- Lets a hand pull a fan tray out of a switch and carry it; lies flat against the tray's face otherwise
- Datum: the pivot axis, horizontal, 5 mm in front of the face and 23.9 above the tray's lower edge
- Two posts, centres 41.5 apart, each with a 5.4 wide slot open downward and a 2 mm pivot pin
- Round the pivot each post is hollow to a radius of 3.5
- In each post a flat-ended roller, 5.5 across, presses outward with 67 N; it rests on a plane 2.5 behind the pivot
- Swings 90° from hanging to straight out, and must stay in both positions; straight out it holds 240 N mm
- 18 mm of finger room to the face when out
- Pull: 150 N
- Bare hands, dry rooms; 20,000 a year

A 5 mm mild steel rod, bent to a U and chromed, fits the 5.4 mm slots. Taken as a simple beam, the bar sees 150 × 41.5 / 4 = 1,560 N mm, or 127 MPa, about half of yield.

The bar hangs 19.8 mm below the pivot. Folded, its lower edge stays 1.6 mm inside the tray's; raised, it leaves 22.3 mm for fingers.

The leg ends do the holding. They are cut square 2.5 mm past the pivot, which equals the rod's radius, so the roller rests equally deep on the flank and on the end. A 0.5 mm chamfer leaves a flat of 2 mm radius, and two legs hold 2 × 67 × 2 = 268 N mm. The end's corner sweeps 3.2 mm from the pivot and clears the 3.5 mm hollow.

Bends have a 7 mm centreline radius. The 2.2 mm pivot holes are drilled in line after bending, so both legs share one axis.

The model, in FreeCAD:

```python
"""Handle. Hangs from its pivot, the x axis."""

import math

import FreeCAD as App
import Part
from FreeCAD import Vector

ROD_D, HANDLE_SPAN, HANDLE_DROP, HANDLE_R, HANDLE_TAIL, ROD_CHAMFER = 5, 41.5, 19.8, 7, 2.5, 0.5
PIN_CLEAR = 2.2

x = HANDLE_SPAN / 2
bend_x, bend_z = x - HANDLE_R, HANDLE_R - HANDLE_DROP  # centre of the right bend
mid = HANDLE_R * math.sqrt(0.5)

p1 = Vector(-x, 0, HANDLE_TAIL)
p2 = Vector(-x, 0, bend_z)
p3 = Vector(-bend_x, 0, -HANDLE_DROP)
p4 = Vector(bend_x, 0, -HANDLE_DROP)
p5 = Vector(x, 0, bend_z)
p6 = Vector(x, 0, HANDLE_TAIL)
path = Part.Wire([
    Part.makeLine(p1, p2),
    Part.Arc(p2, Vector(-bend_x - mid, 0, bend_z - mid), p3).toShape(),
    Part.makeLine(p3, p4),
    Part.Arc(p4, Vector(bend_x + mid, 0, bend_z - mid), p5).toShape(),
    Part.makeLine(p5, p6),
])
pin = Part.makeCylinder(PIN_CLEAR / 2, 2 * (x + ROD_D), Vector(-x - ROD_D, 0, 0), Vector(1, 0, 0))

profile = Part.Wire([Part.makeCircle(ROD_D / 2, p1, Vector(0, 0, -1))])
handle = path.makePipeShell([profile], True, False)
end_edges = [e for e in handle.Edges if e.BoundBox.ZMin > HANDLE_TAIL - 0.01]
handle = handle.makeChamfer(ROD_CHAMFER, end_edges)
handle = handle.cut(pin)

result = handle
Part.show(result)
```
